Two eyes go on the front of a wooden toy robot's face, and a child fits them by hand without glue.

Each eye lies flat on the face wall and is held by one peg through its centre. The peg is a strip of 2.5 mm sheet, 3 mm wide, lying flat, so its section is 3 mm across the face and 2.5 mm high. It reaches 2.5 mm out of the face, and its end will show as the pupil. The eye centres are 22 mm apart and 11 mm from the face's side edges. There is no working load, only fingers picking at it. We need 40,000 a year, for dry indoor use.

Since the peg stands 2.5 mm out, an eye of 2.5 mm plywood finishes level with its end, and the pupil sits flush. It comes off the laser as a plain disc with one slot.

The disc is 13 mm across. With centres 22 mm apart that leaves 9 mm between the eyes and 4.5 mm to the edge of the face; within that room the size is a matter of looks.

Only the peg's grip holds it, so the slot is 2.42 mm high for the 2.5 mm peg, and its straight sides are 2.8 mm long for the 3 mm width. The ends are bowed, which lets the peg's corners crush in and hold even if the sheet is a little thin. About 4.6 mm of wood remains beyond each end of the slot, so pressing the peg in should not split the disc.

CAD program (FreeCAD, mm):

```python
"""Eye."""

import FreeCAD as App
import Part
from FreeCAD import Vector

PLY = 2.5  # set to the measured thickness of each batch, so that the slots keep their grip
GRIP = 0.08  # a slot is this much narrower than the sheet that is pressed into it
BITE = 0.2  # its sides are this much shorter than the tab, whose corners crush into the bowed ends and hold on thin sheet too
SLOT_BOW = 0.5
EYE_D = 13
EYE_PEG_W = 3


def mortise(tab):
    """The slot for a tab: tight on the sheet and on the tab's corners, with bowed ends."""
    x, y = (tab - BITE) / 2, (PLY - GRIP) / 2
    slot = Part.Wire([
        Part.LineSegment(Vector(-x, -y, 0), Vector(x, -y, 0)).toShape(),
        Part.Arc(Vector(x, -y, 0), Vector(x + SLOT_BOW, 0, 0), Vector(x, y, 0)).toShape(),
        Part.LineSegment(Vector(x, y, 0), Vector(-x, y, 0)).toShape(),
        Part.Arc(Vector(-x, y, 0), Vector(-x - SLOT_BOW, 0, 0), Vector(-x, -y, 0)).toShape(),
    ])
    return Part.Face(slot)


eye = Part.makeCylinder(EYE_D / 2, PLY, Vector(0, 0, -PLY / 2))
slot = mortise(EYE_PEG_W)
slot.translate(Vector(0, 0, -PLY))
eye = eye.cut(slot.extrude(Vector(0, 0, 2 * PLY)))

result = eye
Part.show(result)
```
